Between a robot's forearm and the gear that rolls it stands a short hollow shaft, needed 400 times a year. Lengths count from the gear's output face, which is 100 mm across with a 31 mm bore, eight M6 on a 56 mm circle and a 5 mm dowel at radius 28. The gear's case, 118 mm across, ends 5 mm behind that face, and the housing's bore there is 145 mm. A ball bearing, 120 by 150 by 16, sits from 12 to 28 mm, and a 120 mm lip seal runs from 29.5 to 41.5 mm. The forearm's flange begins at 44 mm. It has an 80 mm bore, eight M6 on a 100 mm circle and a 5 mm dowel at radius 50. Both dowels lie on the same side of the axis, each midway between two screws. A 30 mm plastic cable guard with a collar 36 mm across and 2.8 mm thick is held at the gear end. The bearing, not the gear's output, must set the shaft's centre. It carries 210 Nm of torque, and up to 2,800 Nm of bending in a crash, shared with the bearing.

Seal, bearing and sixteen screws all meet here, so I turn the shaft from C45 bar and grind one 120 mm journal for both bearing and seal. A 127 mm collar behind the bearing gives it a shoulder.

If the gear's output and the bearing both set the centre, they would fight. The rear recess is therefore 100.4 mm across and clears the 100 mm output. The dowel sits in a slot 7 mm long that points at the axis, so it sets the angle and leaves the centre free.

A 14 mm web takes the gear's eight screws. At about 14 kN each and 0.15 friction, the joint slips at 470 Nm, over twice the 210 Nm. The web's 30 mm hole and a 3 mm recess hold the cable guard and shut its collar in against the gear.

In front of the web the shaft is bored to 72 mm to save weight. With 2,800 Nm, that ring sees about 19 MPa. A 5 mm spigot centres the forearm.

CAD program (build123d, mm):

```python
"""Axis 4 shaft. z runs along it toward the forearm; the gear's output face, from which the brief counts, is at z = 208."""

import math
from typing import NamedTuple
from build123d import *

STOCK = 3  # on cast faces that are machined
LEAD = 0.5  # lead-in chamfer
PLAY = 0.04  # off a spigot that slips into an H7 bore
SNUG = 0.03  # off the bore of a bearing seat or a dowel hole that grips
GLAND_WIDE = 3.2
FACE_GLAND_WIDE, FACE_GLAND_DEEP = 2.5, 1.55  # an O-ring's groove in a flat face: 22% squeeze of a 2 mm cord
PITCH = {3: 0.5, 4: 0.7, 5: 0.8, 6: 1, 8: 1.25, 10: 1.5, 12: 1.75}
CLEAR = {3: 3.4, 4: 4.5, 5: 5.5, 6: 6.6, 8: 9, 10: 11, 12: 13.5}
SNOUT_FACE = -250
BULKHEAD = -165
ROOT = -252


def sin(degrees):
    return math.sin(math.radians(degrees))


def cos(degrees):
    return math.cos(math.radians(degrees))


def tan(degrees):
    return math.tan(math.radians(degrees))


def facing(way, x=0, y=0, z=0):
    """The plane through a point that looks along one of the axes; on upright ones the second coordinate is the height."""
    out, right = {"+X": ((1, 0, 0), (0, 1, 0)), "-X": ((-1, 0, 0), (0, -1, 0)), "+Y": ((0, 1, 0), (-1, 0, 0)),
                  "-Y": ((0, -1, 0), (1, 0, 0)), "+Z": ((0, 0, 1), (1, 0, 0)), "-Z": ((0, 0, -1), (1, 0, 0))}[way]
    return Plane((x, y, z), right, out)


def ring(count, across, start=0):
    return [(across / 2 * cos(start + 360 * k / count), across / 2 * sin(start + 360 * k / count)) for k in range(count)]


def oblong(u0, u1, v0, v1, r=0):
    return [(u0, v0, r), (u1, v0, r), (u1, v1, r), (u0, v1, r)]


class Holes(NamedTuple):
    """Holes into the face `on`. kind: drill (through), blind, ream, tap (blind) or tap through; sink: a counterbore's diameter and depth."""
    on: Plane
    at: list
    d: float
    depth: float
    kind: str = "drill"
    sink: tuple = None
    fine: float = None
    passage: float = None  # a grease port is drilled on to this depth

    @property
    def pitch(self):
        return self.fine or PITCH[self.d]

    @property
    def drill(self):
        return round(self.d - self.pitch + 0.001, 1) if "tap" in self.kind else self.d

    @property
    def drilled(self):
        return self.passage or (self.depth + 3 * self.pitch if self.kind == "tap" else self.depth)

    def places(self, down=0):
        return [self.on.location * Location((u, v, -down)) for u, v in self.at]

    def threads(self):
        return [{"male": False, "d": self.d, "pitch": self.pitch, "from": list(a.position), "to": list(b.position)} for a, b in zip(self.places(), self.places(self.depth))]


class Seat(NamedTuple):
    """Bores in line, widest first: (diameter, depth) or, where something fits, (diameter, depth, lead-in). Depth 0 only faces."""
    on: Plane
    steps: list
    above: float = 2 * STOCK + 1


class Flat(NamedTuple):
    """A face milled down to `on` within u0, u1, v0, v1; with `spigot` (diameter, height) a round one stays standing on it."""
    on: Plane
    bounds: tuple
    above: float = 2 * STOCK + 1
    corner: float = 0
    spigot: tuple = None


class Gland(NamedTuple):
    """The groove for an O-ring of this bore, in the face `on`."""
    on: Plane
    ring: float

    @property
    def d(self):
        return self.ring + GLAND_WIDE / 2


def outline(plane, corners):
    """A sketch through corners (u, v), or (u, v, r) with a radius r, or a chamfer if r is negative."""
    with BuildSketch() as sketch:
        Polygon(*[c[:2] for c in corners], align=None)
        for u, v, r in [c for c in corners if len(c) > 2 and c[2]]:
            corner = sketch.vertices().sort_by_distance((u, v, 0))[0]
            fillet(corner, r) if r > 0 else chamfer(corner, -r)
    return plane * sketch.sketch


def turn(profile, on=Plane.XY, mode=Mode.ADD):
    """Revolves corners (diameter, z[, radius]) about the normal of `on`."""
    section = Plane(on.origin, on.x_dir, -on.y_dir)
    revolve(outline(section, [(d / 2, *rest) for d, *rest in profile]), Axis(on.origin, on.z_dir), mode=mode)


def cutters(f):
    """The solids that one machined feature takes away."""
    with BuildPart() as tool:
        if isinstance(f, Holes):
            mouth = [(f.sink[0], STOCK + 1), (f.sink[0], -f.sink[1]), (f.d, -f.sink[1])] if f.sink else [(f.d, 1)]
            point = [(f.drill, -f.depth), (f.drill, -f.drilled), (0, -f.drilled - f.drill / 2 / tan(59))] if f.kind == "tap" else [(0, -f.depth - (f.kind == "blind") * f.d / 2 / tan(59))]
            turn([(0, mouth[0][1]), *mouth, (f.d, -f.depth), *point])
        elif isinstance(f, Seat):
            profile, level = [(0, f.above)], f.above
            for d, depth, *lead in f.steps:
                if lead and level == f.above:
                    profile += [(d + 2 * lead[0], level), (d + 2 * lead[0], 0), (d, -lead[0])]
                else:
                    profile += [(d + 2 * lead[0], level), (d, level - lead[0])] if lead else [(d, level)]
                profile, level = profile + [(d, -depth)], -depth
            turn(profile + [(0, level)], f.on)
        elif isinstance(f, Gland):
            turn(oblong(f.d - FACE_GLAND_WIDE, f.d + FACE_GLAND_WIDE, -FACE_GLAND_DEEP, 1), f.on)
        else:
            extrude(outline(f.on, oblong(*f.bounds, f.corner)), f.above, dir=f.on.z_dir)
            if f.spigot:
                turn([(0, 0), (f.spigot[0], 0), (*f.spigot, -LEAD), (0, f.spigot[1])], f.on, Mode.SUBTRACT)
    return [tool.part.moved(place) for place in f.places()] if isinstance(f, Holes) else [tool.part]


def machine(*features):
    """Cuts flats and seats, then holes, from the part that is being built."""
    for kinds in ((Flat, Seat), (Holes, Gland)):
        if tools := [tool for f in features if isinstance(f, kinds) for tool in cutters(f)]:
            add(tools, mode=Mode.SUBTRACT)


class Reducer(NamedTuple):
    """A reducer with its own main bearing. The case's mounting face is z = 0 and the output looks to +z."""
    name: str
    ratio: float
    case: list  # (diameter, from, to), rear first
    output: tuple  # diameter, from, to, bore
    bolts: tuple  # in the case: circle, thread
    taps: tuple  # in the output: circle, thread, depth
    dowel: list
    grams: tuple  # case, output, input


REDUCER_4 = Reducer("hollow strain wave reducer size 32, 50:1, 76 N m, with crossed roller bearing and two input bearings, sealed", 50, [(100, -6, 0), (142, 0, 15), (118, 15, 38)], (100, 2, 43, 31), (ring(12, 130, 15), 5), (ring(8, 56, 22.5), 6, 13), [(0, 28)], (1400, 1200, 500))
SMALL_DOWEL_D = 5
SMALL_DOWEL_LONG = 12
SNOUT_BEARING, SNOUT_SEAL = (120, 150, 16), (120, 150, 12)  # 6824 and its lip seal
SNOUT_SEAT = SNOUT_BEARING[2] + SNOUT_SEAL[2] + 2
ROOT_SCREWS = ring(8, 100, 22.5)
ROOT_DOWEL = [(0, 50)]
ROOT_BORE = 80
C = -LEAD
K5 = 0.01  # on a bearing's ground journal
SHAFT_REAR, SHAFT_WEB, GUARD_D, GUARD_COLLAR = -BULKHEAD + REDUCER_4.output[2], 14, 30, (36, 3)
SHAFT_RECESS, DOWEL_SLOT = REDUCER_4.output[0] + 0.4, 7
SHAFT_COLLAR = -SNOUT_FACE - SNOUT_SEAT
AXIS4_SHAFT = [(127, SHAFT_REAR - 3, C), (127, SHAFT_COLLAR), (SNOUT_BEARING[0] + K5, SHAFT_COLLAR), (SNOUT_BEARING[0] + K5, -ROOT, -1), (ROOT_BORE - PLAY, -ROOT), (ROOT_BORE - PLAY, 5 - ROOT, C), (72, 5 - ROOT, C),
               (72, SHAFT_REAR + SHAFT_WEB), (GUARD_D, SHAFT_REAR + SHAFT_WEB, C), (GUARD_D, SHAFT_REAR + GUARD_COLLAR[1], C), (GUARD_COLLAR[0] + 1, SHAFT_REAR + GUARD_COLLAR[1]),
               (GUARD_COLLAR[0] + 1, SHAFT_REAR), (SHAFT_RECESS, SHAFT_REAR), (SHAFT_RECESS, SHAFT_REAR - 3, C)]
SHAFT_HOLES = {
    "bolts": Holes(facing("+Z", z=SHAFT_REAR + SHAFT_WEB), REDUCER_4.taps[0], CLEAR[6], SHAFT_WEB + 1),
    "dowel slot": Flat(facing("-Z", *REDUCER_4.dowel[0], SHAFT_REAR + SMALL_DOWEL_LONG / 2 + 1), (-(SMALL_DOWEL_D + PLAY) / 2, (SMALL_DOWEL_D + PLAY) / 2, -DOWEL_SLOT / 2, DOWEL_SLOT / 2), 8, 2.2),
    "taps": Holes(facing("+Z", z=-ROOT), ROOT_SCREWS, 6, 13, "tap"),
    "dowel": Holes(facing("+Z", z=-ROOT), ROOT_DOWEL, SMALL_DOWEL_D - SNUG, SMALL_DOWEL_LONG / 2, "ream"),
}


def turned(profile, *holes):
    with BuildPart() as piece:
        turn(profile)
        machine(*holes)
    return piece.part


result = turned(AXIS4_SHAFT, *SHAFT_HOLES.values())
```
